Mains-carrying solder joints hang just above the steel floor of a power supply. We need an insulating lining for the channel below and beside the board.

Datum: x from the middle, y from the front face, z from the underside, in mm. The channel's floor is at z 0.8 and its walls at x ±37.2, with an inside bend radius of 0.8. Behind y 67 the walls step inwards from z 27.5 up. The floor ends at y 325. The board spans y 35 to 326, its underside at z 4; leads reach down to z 2.8.

It stands on eight round standoffs, 4.2 in diameter, at (−28, 40), (29, 73), (−29, 140), (30, 147), (−29, 208), (24, 242), (−29, 319) and (29, 319). An earth stud at y 29 must stay bare. A spring latch works on the left wall, back to y 53 and from z 15 up.

It is laid in before the board, must not burn on, and is needed 100,000 times a year.

A sheet of 0.25 mm polycarbonate, V0 grade, cut with a steel-rule die and folded hot along two lines, covers the floor and both walls in one piece. A moulded tray would need thicker walls, and there are only 2 mm between floor and leads. With the sheet in place 1.75 mm remain.

It runs from y 34 to 325: under the board as far as the floor goes, but short of the earth stud. The sides end at z 27, just below the point where the walls step in, so they lie flat. The folds have an outside radius of 1.05, larger than the channel's 0.8, so the sheet isn't held up by the corners.

Eight 5 mm holes drop over the standoffs with 0.4 all round. They locate the liner, and the board then shuts it in, so it needs no glue. On the left side the sheet is cut away to y 54 above z 14, which leaves 1 mm round the latch.

The part in FreeCAD (millimetres):

```python
"""Tray liner."""

import FreeCAD as App
import Part
from FreeCAD import Vector

W = 76
LENGTH = 325
H_FRONT = 40.4
T, R = 0.8, 0.8  # sheet and inside bend radius
IN = W / 2 - T
PAD_Y = (27.5, 53)
ARM_Z = (15, 25.5)
LINER_T = 0.25
LINER_H = 27
BOARD_Y = 35
MOUNTS = ((-28, 40), (29, 73), (-29, 140), (30, 147), (-29, 208), (24, 242), (-29, 319), (29, 319))


def trough(half_width, bottom, r):
    """Block as long and as high as the liner, with its lower long edges rounded."""
    block = Part.makeBox(
        2 * half_width, LENGTH - BOARD_Y + 1, LINER_H - bottom, Vector(-half_width, BOARD_Y - 1, bottom)
    )
    edges = [
        e for e in block.Edges
        if abs(e.Curve.Direction.y) > 0.99 and e.CenterOfMass.z < bottom + 0.01
    ]
    return block.makeFillet(r, edges)


liner = trough(IN, T, R + LINER_T).cut(trough(IN - LINER_T, T + LINER_T, R))
liner = liner.cut([Part.makeCylinder(5 / 2, LINER_H, Vector(x, y, 0)) for x, y in MOUNTS])

# room for the latch's arm
arm_room = Part.makeBox(
    LINER_T, PAD_Y[1] + 1, H_FRONT - (ARM_Z[0] - 1), Vector(-IN, 0, ARM_Z[0] - 1)
)
arm_room = arm_room.makeFillet(1, [e for e in arm_room.Edges if abs(e.Curve.Direction.x) > 0.99])

result = liner.cut(arm_room)
Part.show(result)
```
